A 6 mm sensor cable runs up a lift mast, over a pulley at the top of the moving stage, and down to the fork carriage. Its two strands hang 50 mm in front of and behind the pulley's axle. The axle is steel, 24.96 mm in diameter, does not turn, and lies 60 mm below the flat underside of a crosshead. Hanger plates stand 151 mm apart on it, and spacers will fill whatever the pulley leaves. A spring keeps 13 to 25 N on the cable, which may bend to a radius of no less than 7.5 diameters. The stage moves 755 mm at 65 mm/s, indoors, without lubrication. The cable must not jump off if it goes slack. Yearly need: 200.

Strands 50 mm from the axle put the bottom of the groove at 94 mm diameter. The cable then bends to a radius of 47 mm, 7.8 of its diameters.

The crosshead can serve as the keeper. With a 114 mm rim the gap under it is 3 mm, half the cable's thickness, so a slack cable stays in the groove. The groove is 10 mm wide and 10 deep, and the pulley 24 mm wide overall.

The two strands pull with 50 N at most. Over a bore 25 mm across and 24 long that is under 0.1 MPa, at about 12 rpm, so acetal can run dry on the steel axle with no bearing. The bore is 25.15, which gives 0.19 mm of play. At this volume the pulley is simply turned from rod.

The model, in FreeCAD:

```python
"""Cable pulley."""

import FreeCAD as App
import Part
from FreeCAD import Vector

INNER_TOP = 1780
SHEAVE_Z = 1720
SHEAVE_R = 50
SHEAVE_AXLE = 25
PULLEY_W = 24
FORK_CABLE_D, KEEPER_GAP = 6, 3  # it bends to 7.8 diameters, and the crosshead keeps it in its pulley's groove


def turned(profile):
    """A section of (diameter, z) corners, revolved about z."""
    points = [Vector(d / 2, 0, z) for d, z in profile]
    face = Part.Face(Part.makePolygon(points + points[:1]))
    return face.revolve(Vector(0, 0, 0), Vector(0, 0, 1), 360)


bore = SHEAVE_AXLE + 0.15
tread = 2 * SHEAVE_R - FORK_CABLE_D
rim = 2 * (INNER_TOP - SHEAVE_Z - KEEPER_GAP)
groove = FORK_CABLE_D + 4
width = PULLEY_W

half = [(bore, width / 2 - 0.5), (bore + 1, width / 2), (rim - 2, width / 2), (rim, width / 2 - 1), (rim, groove / 2), (tread, groove / 2)]
pulley = turned(half + [(d, -z) for d, z in reversed(half)])

result = pulley
Part.show(result)
```
